The belly shell of a survey drone comes off to reach the camera. Its opening is cut in a 1.2 mm fuselage skin, too thin to seal against or screw into. Design the edge for the right half, from the belly's middle line up. Stations run aft from the nose, heights from the ground.

1. Opening: station 349 to 592, up to height 175, with 14 mm corner radii.
2. Bulkheads stand at stations 334 to 336 and 604 to 606.
3. Seal: foam 5 mm wide and 3 mm high, to be squeezed by a third when the shell is flush.
4. Latch keeper: on the outside at station 470, height 182, with two 2.2 x 9.5 mm tapping screws 10 mm apart, one ahead of the other. The latch pulls with about 40 N.
5. The left rail is a mirror image, and there a 14.4 mm ring nut sits at station 570, height 187.

150 a year, in rain and dust.

The foam needs a seat 2 mm below the shell's inner face, so that its 3 mm are squeezed by a third. The rail gives it a ledge 6 mm wide and 1.4 mm thick inside the opening. Outside the opening a flange 10 mm wide and 3.2 mm thick is bonded under the fuselage skin. It ends short of both bulkheads.

For the keeper, two bosses of 5.5 mm diameter reach 9.5 mm below the surface with 1.7 mm pilot holes, because the skin alone would not hold a thread against 40 N.

A 16 mm round cut at the upper rear edge clears the ring nut on the left. It stays on this side too, so that the two rails are true mirror images.

The whole rail follows the fuselage's double curve with a step in it. It is printed in PA12, which needs no mould.

The part in build123d (millimetres):

```python
"""Right payload rail."""

import math
from bisect import bisect
from functools import cache
from build123d import *

CUT, KEEP = Mode.SUBTRACT, Mode.INTERSECT
HULL_WALL = 1.2
BOND = 0.09  # glue line; the rail stops this far short of the fuselage's middle plane
FIT = 0.2  # glue line between a skin and what is bonded into it
PILOT = 1.7  # for the 2.2 tapping screws
HULL = [(0, 0, 134, 134), (10, 23, 112, 170), (30, 40, 101, 193), (70, 59, 93, 217), (130, 76, 87, 237), (210, 89, 82, 255), (300, 95, 81, 265),
        (400, 96, 81, 268), (500, 94, 84, 266), (600, 88, 90, 262), (700, 77, 100, 258), (800, 64, 118, 253), (900, 50, 140, 249),
        (1000, 37, 164, 246), (1100, 29, 184, 245), (1170, 25.5, 192, 244), (1225, 24, 194, 242), (1260, 24, 194, 242)]
LENGTH, CONE_R = HULL[-1][:2]
PAYLOAD_OPENING = ([(349, 40), (592, 40), (592, 175), (349, 175)], 14)
LEDGE, FLANGE, SEAL, RIM = 6, 10, 2, 1.4  # widths inside and outside the opening, room for the foam, thickness of the ledge
TOGGLE_X, TOGGLE_Z, KEEPER_Z, KEEPER_HOLES = 470, 161, 182, (-5, 5)
BUTTON = (570, 187)
UPRIGHT = Rot(90, 0, 0)  # stands the opening's outline up: its y becomes z


def through(rows, x):
    """The row at x, on curves that pass through all rows and never overshoot them."""
    k = min(max(bisect([r[0] for r in rows], x) - 1, 0), len(rows) - 2)

    def rate(i, c):
        i = min(max(i, 0), len(rows) - 2)
        return (rows[i + 1][c] - rows[i][c]) / (rows[i + 1][0] - rows[i][0])

    def slope(i, c):
        p, q = rate(i - 1, c), rate(i, c)
        return 2 * p * q / (p + q) if p * q > 0 else 0

    h = rows[k + 1][0] - rows[k][0]
    t = (x - rows[k][0]) / h
    return [(1 - t) ** 2 * ((1 + 2 * t) * rows[k][c] + t * h * slope(k, c)) + t * t * ((3 - 2 * t) * rows[k + 1][c] + (t - 1) * h * slope(k + 1, c))
            for c in range(1, len(rows[0]))]


def steps(a, b, count):
    return [a + (b - a) * k / count for k in range(count + 1)]


def rod(diameter, a, b):
    """A cylinder from one point to another."""
    a, b = Vector(a), Vector(b)
    return Solid.make_cylinder(diameter / 2, (b - a).length, Plane(a, z_dir=b - a))


def point(place, *local):
    return (place * Pos(*local)).position


def closed(face, sections, flat):
    """The solid under a skin that runs through open sections, closed by a straight side; flat if those sides lie in one plane."""

    def border(points):
        return min(face.edges(), key=lambda e: sum(e.distance_to(p) for p in points))

    ends = [border((s[0], s[len(s) // 2], s[-1])) for s in (sections[0], sections[-1])]
    sides = [e if ends[0].distance_to(e @ 0) < 0.01 else e.reversed() for e in face.edges() if e not in ends]
    chords = [Edge.make_line(e @ 1, e @ 0) for e in ends]
    back = Face(Wire(sides + chords)) if flat else Face.make_surface_from_curves(*sides)
    return Solid(Shell([face, back, *(Face(Wire(pair)) for pair in zip(ends, chords))])).fix()


RIGHT = 0
HULL_BY_ROOT = [(math.sqrt(r[0]), *r[1:]) for r in HULL]


def hull_row(x):
    """Half width, bottom, top, widest line, and how full the section is above and below (2 is an ellipse)."""
    half, bottom, top = through(HULL_BY_ROOT, math.sqrt(min(max(x, 0), LENGTH)))
    full = through([(0, 1), (700, 1), (1225, 0), (1400, 0)], x)[0]
    return half, bottom, top, bottom + (top - bottom) * (0.5 + 0.02 * full), 2 + 0.05 * full, 2 + 0.55 * full


def inside(row_at, x, inset):
    """The row at x, inset square to the skin."""
    pick = min if inset >= 0 else max
    near = [(row_at(x + inset * math.sin(t)), inset * math.cos(t)) for t in (steps(-1.4, 1.4, 20) if inset else [0])]
    return pick(r[0] - d for r, d in near), -pick(-r[1] - d for r, d in near), pick(r[2] - d for r, d in near), *row_at(x)[3:]


def oval(row, turn):
    """The point (y, z) of a section at an angle from its widest line."""
    half, bottom, top, mid, above, below = row
    s, c = math.sin(turn), math.cos(turn)
    n, high = (above, top - mid) if s > 0 else (below, mid - bottom)
    r = (abs(s) ** n + abs(c) ** n) ** (-1 / n)
    return half * r * c, mid + high * r * s


def hull_side(x, z, inset=0.0):
    """y of the fuselage's right side."""
    half, bottom, top, mid, above, below = inside(hull_row, x, inset)
    n, high = (above, top - mid) if z > mid else (below, mid - bottom)
    return half * max(1 - abs((z - mid) / high) ** n, 0) ** (1 / n)


def on_side(x, z):
    """A place on the right side of the fuselage: x aft along the skin, z out of it."""
    def spot(u, v):
        return Vector(u, hull_side(u, v), v)
    along, up = spot(x + 1, z) - spot(x - 1, z), spot(x, z + 0.5) - spot(x, z - 0.5)
    return Location(Plane(spot(x, z), along, up.cross(along)))


def round_body(row_at, xs, inset, facing):
    """The right half of a body, up to the glue line; or two thirds of it, about its top or bottom."""
    sections = []
    for x in xs:
        row = inside(row_at, x, inset)
        end = math.acos(BOND / row[0]) if facing == RIGHT else math.radians(120)
        sections.append([Vector(x, *oval(row, math.radians(facing) + a)) for a in steps(-end, end, 48)])
        if facing == RIGHT:
            sections[-1][0].Y = sections[-1][-1].Y = BOND
    return closed(Face.make_surface_from_array_of_points(sections, tol=0.04, min_deg=3, max_deg=3), sections, facing == RIGHT)


@cache
def hull(inset=0.0, facing=RIGHT):
    """The fuselage's body; it runs on past the cone's open end."""
    nose = max(inset, 0)
    front = [nose + u * u for u in steps(0.4, 20, 70)]
    return round_body(hull_row, front + steps(front[-1], LENGTH + 14 + inset, 80)[1:], inset, facing)


def opening(which, grow=0.0):
    """An opening seen from the side, as a face in x and z."""
    with BuildSketch() as sketch:
        Polygon(*which[0], align=None)
        if grow:
            offset(amount=grow, kind=Kind.INTERSECTION)
        fillet(sketch.vertices(), which[1] + grow)
    return sketch.sketch


def across(face, reach=130):
    """What a face in x and z covers, from side to side."""
    return Pos(0, reach, 0) * UPRIGHT * Solid.extrude(face.faces()[0], (0, 0, 2 * reach))


KEEPER, TOGGLE = (on_side(TOGGLE_X, z) * Rot(0, 0, -90) for z in (KEEPER_Z, TOGGLE_Z))  # their x points up


def drillings(holes):
    return [rod(d, point(p, 0, 0, 3), point(p, 0, 0, -depth)) for p, d, depth in holes]


RIM_DEPTH = HULL_WALL + SEAL + RIM


@cache
def make_right_payload_rail():
    """Bonded under the skin round its half of the payload opening: a sunk ledge for the seal, and bosses for a keeper's screws"""
    with BuildPart() as rail:
        add(hull(HULL_WALL + FIT))
        add(across(opening(PAYLOAD_OPENING, FLANGE)), mode=KEEP)
        add(hull(RIM_DEPTH), mode=CUT)
        add(across(opening(PAYLOAD_OPENING, -LEDGE), 140), mode=CUT)
        add(across(opening(PAYLOAD_OPENING), 140) - hull(HULL_WALL + SEAL), mode=CUT)
        add([rod(5.5, point(KEEPER, 0, y, -2), point(KEEPER, 0, y, -9.5)) for y in KEEPER_HOLES])
        add(drillings([(KEEPER * Pos(0, y, 0), PILOT, 11) for y in KEEPER_HOLES] + [(on_side(*BUTTON), 16, 8)]), mode=CUT)
    return rail.part


result = make_right_payload_rail()
```
